In each hand of a small robot, a gearmotor rocks a crank through 98 degrees, and a rod from the crank closes the fingers. Please design that crank.

Datum: the gearbox's face, on the shaft's axis. The shaft is 5.4 mm with flats 3.7 mm apart, stands out 9 mm, and has a hole in its end for a 2.2 mm tapping screw.

The rod's pin sits 10 mm from the axis. It has an M3 thread 7 mm long, and the rod runs on the crank's top face at 12.6 mm.

The crank also carries a ring magnet, 12 x 8 x 3 mm, from 1 to 4 mm above the gearbox, for a sensor beside it. The magnet is magnetised across. Its marked north pole must be glued square to the crank's arm, within 10 degrees.

Peak torque is 0.13 N m, which pulls the rod with up to 22 N. Ten a year, for dry rooms.

A flatted bore, a magnet seat and an arm at different heights would take several set-ups to machine. Printed in PA12 powder they come as one piece, and the load is small.

The arm is 10 mm wide and 8.6 mm thick, from above the magnet to the rod's face. At the pin it has a 4 mm hole for a melted-in M3 insert, since a brass thread outlasts one in nylon when the pin is taken out. That leaves 3 mm of wall round the insert.

The bore has 0.1 mm of play all round and grips the shaft's flats over 8 mm. Above the shaft's end a 1.4 mm web takes the tapping screw, whose head sits in a recess 2.2 mm deep.

Below the arm a 7.9 mm spigot centres the magnet. A rib 1 mm wide stands out from the arm's side, exactly square to it and as far as the magnet's rim. The north mark is simply set to that rib.

CAD program (CadQuery, mm):

```python
"""Crank. z = 0 is the gearbox's other face, 18.8 below the brief's datum; z points out along the shaft."""

import cadquery as cq

INSERT = 4
TT_T = 18.8
TT_SHAFT = 5.4
TT_FLAT = 3.7
TT_OUT = 9
CRANK_R = 10
CRANK_TOP = 31.4
MAGNET = (8, 12, 3)
POINTER_W = 1
MAGNET_Z = TT_T + 1  # on the gearmotor's axis


def flatted(play):
    return (
        cq.Sketch()
        .circle(TT_SHAFT / 2 + play)
        .rect(TT_FLAT + 2 * play, 2 * TT_SHAFT, mode="i")
    )


CRANK_SEAT = TT_T + TT_OUT + 1.4
ARM_Z = MAGNET_Z + MAGNET[2]

arm = (
    cq.Workplane("XY", origin=(-CRANK_R / 2, 0, ARM_Z))
    .slot2D(CRANK_R + 10, 10)
    .extrude(CRANK_TOP - ARM_Z)
)
# pointer for the magnet's north pole, square to the arm
pointer = cq.Workplane("XY", origin=(0, 0, ARM_Z)).box(
    POINTER_W, MAGNET[1] / 2, CRANK_TOP - ARM_Z, centered=(True, False, False)
)
# seat of the magnet
seat = (
    cq.Workplane("XY", origin=(0, 0, MAGNET_Z))
    .circle(MAGNET[0] / 2 - 0.05)
    .extrude(MAGNET[2])
)
shaft = cq.Workplane("XY").placeSketch(flatted(0.1)).extrude(TT_T + TT_OUT)

crank = (
    arm.union(pointer)
    .union(seat)
    .cut(shaft)
    .copyWorkplane(cq.Workplane("XY", origin=(0, 0, CRANK_TOP)))
    .pushPoints([(0, 0)])
    .cboreHole(2 * 1.2, 2 * 2.4, CRANK_TOP - CRANK_SEAT)
    .pushPoints([(-CRANK_R, 0)])
    .hole(INSERT)
)

result = crank
```
